- Carries a drone's front right motor from its folding hinge, with the motor's leads inside.
- Datum: the hinge pin at mid-height; x right, y forward, z up, in mm.
- Inner seat: a 25.2 mm bore, 30.5 mm deep, its floor at (-3.1, 24.2, 0). It points outward, level, at 38° from x. A 3 mm pin enters it level, from the rear right, 4.5 mm from the floor.
- Outer seat: a 25.1 mm clamped bore, 36 mm deep, its floor at (176.5, 188.8, 42.5), level, at 29° from x. A level 3.2 mm cross hole lies 18 mm from the floor.
- The motor's axis stands at (222, 214) and pulls up with 55 N.
- Four leads, up to 3.5 mm thick, lie inside in slack turns, their centres up to 9.5 mm from the tube's centre line.
- No composites can be made in-house.
- 400 a year, flown in all weather.

The two seats differ by 42.5 mm in height and 9° in plan, so the tube needs two bends. I use 25 x 1 mm 6061 tube. Its 23 mm bore just holds the slack turns. Most measure 18.1 mm over the thickest lead, and leave 4.9 mm for the flattening in the bends. But the last turn runs out in the outer bend, 9.5 mm from the centre line, where a 3.5 mm lead has only 0.25 mm to the round wall. If the tube flattens more than that there, its wall pushes the loose lead inward.

Thrust acts 264 mm from the mouth of the inner seat. That makes 14.5 N m on a section modulus of 435 mm³, or 33 MPa. Strength is ample; the diameter serves stiffness and the leads.

Both bends have a 75 mm radius, three diameters. The outer wall then stretches by 12.5/75 = 17%, too much for 6061 in the T6 state. So the tube is bent freshly quenched and aged to T6 afterwards. The bends turn about 26° and 32°. They begin 8 mm beyond the inner seat and end about 20 mm before the outer one, so both seats grip straight tube. The pin and screw holes fix its angle at each end.

CAD program (build123d, mm):

```python
"""Front right tube."""

import math
from build123d import *

ROTOR_X, ROTOR_Y = 326, 352
HINGE_X, HINGE_Y, HINGE_Z = 104, 138, 297
ROOT_ANGLE = 38  # the inner seat points at this angle from x
TIP_ANGLE = {1: 29, -1: 52}  # front and rear arms are cranked differently, to pass each other when folded
ARM_V = 21
TUBE_U = 12.5
TUBE_PIN_U = 17
TUBE_D = 25
TUBE_WALL = 1
BEND_R = 75
KNEE_U = 68
KNEE_S = 130
POD_Z = 339.5
POD_SEAT = 52
CROSS_S = 70
DOWEL_D = 3


def polar(radius, degrees):
    return radius * math.cos(math.radians(degrees)), radius * math.sin(math.radians(degrees))


def hole(start, way, d, depth):
    return Solid.make_cylinder(d / 2, depth, Plane(start, z_dir=way))


def hinge_plane(sx, sy):
    u = Vector(sx * polar(1, ROOT_ANGLE)[0], sy * polar(1, ROOT_ANGLE)[1])
    return Plane((sx * HINGE_X, sy * HINGE_Y, HINGE_Z), x_dir=u, z_dir=(0, 0, sx * sy))


def pod_plane(sx, sy):
    x, y = polar(1, TIP_ANGLE[sy])
    return Plane((sx * ROTOR_X, sy * ROTOR_Y, POD_Z), x_dir=(-sx * x, -sy * y, 0), z_dir=(0, 0, 1))


def arm_line(sx, sy):
    """Root, two knees and tip of a tube's centre line, from the hinge."""
    root, pod = hinge_plane(sx, sy), pod_plane(sx, sy)
    points = [root.from_local_coords((u, ARM_V, 0)) for u in (TUBE_U, KNEE_U)] + [pod.from_local_coords((s, 0, 0)) for s in (KNEE_S, POD_SEAT)]
    return [p - root.origin for p in points]


sx = 1
sy = 1

line, root, pod = arm_line(sx, sy), hinge_plane(sx, sy), pod_plane(sx, sy)
with BuildPart() as tube:
    with BuildLine() as path:
        FilletPolyline(*line, radius=BEND_R)
    with BuildSketch(Plane(line[0], z_dir=line[1] - line[0])):
        Circle(TUBE_D / 2)
        Circle(TUBE_D / 2 - TUBE_WALL, mode=Mode.SUBTRACT)
    sweep(path=path.line)
    add(hole(line[-1] + pod.x_dir * (CROSS_S - POD_SEAT) - pod.y_dir * TUBE_D, pod.y_dir, 3.2, 2 * TUBE_D), mode=Mode.SUBTRACT)
    add(hole(line[0] + root.x_dir * (TUBE_PIN_U - TUBE_U), -root.y_dir, DOWEL_D, TUBE_D), mode=Mode.SUBTRACT)

result = tube.part
```
